When a transformer's relief valve opens, hot oil must leave on one side only, away from the bushings and the operator. Design the housing round the valve. It has to turn to any bearing at assembly, and then be locked.

It stands on a 64 mm shoulder of the gauge's head; count heights from there. A spigot, 47.9 mm across, rises to 12 mm. It has a groove at 6 mm, 6.2 mm wide and 44 mm across its floor, for two M6 x 8 set screws. The valve's seat, with a 28 mm bore, is at 15 mm. Its disc, 36 mm across, lies between 18 and 22 mm and lifts 6 mm. A cap with an M52 x 2 thread, 10 mm long, closes the top and seats at 42 mm.

The valve's spring pushes the cap up with 34 N at full lift. Weather: -25 to +40 °C, rain. One per transformer, 300 a year.

I make the hood a plain sleeve, 62 mm across and 42 high, turned from aluminium 6061-T6 tube and painted. Everything that gives it a direction is drilled afterwards in a jig.

The lower 12 mm are bored to 48 mm, so the hood turns on the spigot with 0.1 mm of play. Two M6 holes, 6 mm up, let the set screws into the groove. There they stop it turning, and hold it down against the spring's 34 N. The wall is 7 mm thick at that height, enough for their thread.

The top 12 mm carry the M52 x 2 thread for the cap. Between spigot and thread the bore opens to 52.6 mm, which leaves 8 mm round the disc for the oil.

Four 13 mm vents open from that room, 36° apart, so the outer two are only 108° apart. Together they pass 4 x 132.7 = 531 mm2, as much as the lifted valve: 3.14 x 28 x 6 = 528 mm2.

The model, in CadQuery:

```python
"""Relief hood. Turns on the head's spigot until its vents look away from the bushings; two set screws then hold it there, and down.

Heights count from the top of the transformer's cover: the head's shoulder, on which the hood stands, is at z = 312.
"""

import cadquery as cq

GAUGE_THREAD = 52
SWIVEL_D = 48
HOOD_SCREW = (6, 8)
HOOD_SCREW_Z = 318
HOOD_SCREW_ANGLES = (162, 234)
SOCKET_R = 38
HOOD_Z = 312
SEAT_Z = 327
GAUGE_CAP_Z = 354
HOOD_R = 31
SEAT_H = 3
VENT_D, VENT_Z, VENT_ANGLES, HOOD_THREAD_L = 13, 332, (144, 180, 216, 252), 12  # at the back, away from the bushings
RECESS_DEPTH = 0.3
MOUTH_CHAMFER = 0.4


def recess(r, start, end):
    """The floor of the groove in which an inside thread of radius r runs out."""
    return [(r + RECESS_DEPTH, start), (r + RECESS_DEPTH, end)]


def radial_hole(d, z, angle):
    """A cutter of diameter d, from the axis outwards at height z."""
    return (
        cq.Workplane("YZ", origin=(0, 0, z))
        .circle(d / 2)
        .extrude(SOCKET_R)
        .rotate((0, 0, 0), (0, 0, 1), angle)
    )


thread, bore, low, high = GAUGE_THREAD / 2, SWIVEL_D / 2, SEAT_Z - SEAT_H, GAUGE_CAP_Z - HOOD_THREAD_L

hood = (
    cq.Workplane("XZ")
    .polyline([
        (bore, HOOD_Z + MOUTH_CHAMFER),
        (bore + MOUTH_CHAMFER, HOOD_Z),
        (HOOD_R, HOOD_Z),
        (HOOD_R, GAUGE_CAP_Z),
        (thread + MOUTH_CHAMFER, GAUGE_CAP_Z),
        (thread, GAUGE_CAP_Z - MOUTH_CHAMFER),
        (thread, high),
        *recess(thread, high, low),
        (bore, low),
    ])
    .close()
    .revolve(360, (0, 0, 0), (0, 1, 0))
)

for a in HOOD_SCREW_ANGLES:
    hood = hood.cut(radial_hole(HOOD_SCREW[0], HOOD_SCREW_Z, a))  # M6
for a in VENT_ANGLES:
    hood = hood.cut(radial_hole(VENT_D, VENT_Z, a))

result = hood
```
